Carriers of 0.15 kg slide sideways onto a narrow belt and must stop at its far edge; the same part keeps fingers out of the space between the belt's two runs on the way to the driven roller, and people want to see through it. Take the driven roller's axis as datum, with x positive past the belt's end and z up: the belt's surface is at z = 18, and the carriers' feet are 6 mm high. The part lies against a flat skirt that runs from x = -556 to -74 and z = -14 to 11, with M4 threads at x = -450, -270 and -90, z = -3. The roller, 34 mm in diameter, sticks out through the part's plane and stays in place when the part is taken off. So does its bearing block, which stands 9 mm out from the skirt's face and covers x = -21 to 21 and z = -40 to 22. One a year, for indoor use.

Seeing through it decides the material: clear acrylic, 3 mm thick, laser-cut flat. It is 490 mm long and runs from x = -480 to 10. Its top at z = 30 stands 12 mm above the belt, twice the height of the carriers' feet, and its lower edge at z = -20 covers the gap between the runs as far as x = -10.

At the roller the outline follows a radius of 20.5 mm, which leaves 3.5 mm of air. Below the axis everything from x = -10 onward is cut away. The fence can then come off with the roller in place: shifted 10 mm back, its edge stands 20 mm from the axis, clear of the 17 mm radius, and it lifts straight up.

That edge is set by the wedge between the roller and the lower run, which runs onto the roller there. The bearing block stands in front of it but doesn't close it: the slot between block and fence is 9 - 3 = 6 mm wide, which lets a fingertip in. With an edge at x = -15 the wedge beside it would still be 17 - 8 = 9 mm high. At x = -10 it is 17 - 13.7 = 3.3 mm high, and the air along the cutout is 3.5 mm: both too narrow for a fingertip. The fence's tip under the roller is only 20 - 17.9 = 2.1 mm high at its end; a fence that has lost it no longer guards the wedge and is replaced.

Three 5 mm holes take M4 screws into the skirt, with play for the plastic's growth. The three outer corners have a 4 mm radius; those at the roller's cutout come sharp from the laser and want a few strokes of a file.

The part in build123d (millimetres):

```python
"""Fence. Stops the carriers that come off the ramp, and closes the gap between the belt's runs up to the driven roller, whose axis is the origin. Drawn flat: y is up, and z is the thickness, away from the skirt."""

from build123d import *

DECK_Z = 750
FRONT_H = 325
FRONT_TOP = DECK_Z + FRONT_H
FRONT_ROLLERS = (340, 920)
ROLLER_D = 34
BLOCK_AXIS = 40
FENCE_X, FENCE_Z, FENCE_T, FENCE_GAP, FENCE_SHORT = (440, 930), (1095, 1145), 3, 3.5, 10  # clear fence and nip guard on the skirt
FENCE_SCREWS, FENCE_SCREW_DROP = (-160, 20, 200), 20  # from midway between the rollers, and down from the roller's top
ON_BASE = (Align.CENTER, Align.CENTER, Align.MIN)


def boss(d, z0, z1, at=((0, 0),), mode=Mode.ADD):
    with Locations(*[(x, y, z0) for x, y in at]):
        Cylinder(d / 2, z1 - z0, align=ON_BASE, mode=mode)


def bore(d, z0, z1, at=((0, 0),)):
    boss(d, z0, z1, at, Mode.SUBTRACT)


x, z, middle = FRONT_ROLLERS[1], FRONT_TOP + BLOCK_AXIS, (FRONT_ROLLERS[0] - FRONT_ROLLERS[1]) / 2
with BuildPart() as part:
    with BuildSketch() as face:
        with Locations((FENCE_X[0] - x, FENCE_Z[0] - z)):
            Rectangle(FENCE_X[1] - FENCE_X[0], FENCE_Z[1] - FENCE_Z[0], align=Align.MIN)
        fillet(face.vertices(), 4)
        Circle(ROLLER_D / 2 + FENCE_GAP, mode=Mode.SUBTRACT)
        with Locations((-FENCE_SHORT, 0)):  # keeps fingertips out of the wedge at the lower run, and still lifts off past the roller
            Rectangle(2 * ROLLER_D, ROLLER_D, align=(Align.MIN, Align.MAX), mode=Mode.SUBTRACT)
    extrude(amount=FENCE_T)
    bore(5, 0, FENCE_T, [(middle + u, ROLLER_D / 2 - FENCE_SCREW_DROP) for u in FENCE_SCREWS])

result = part.part
```
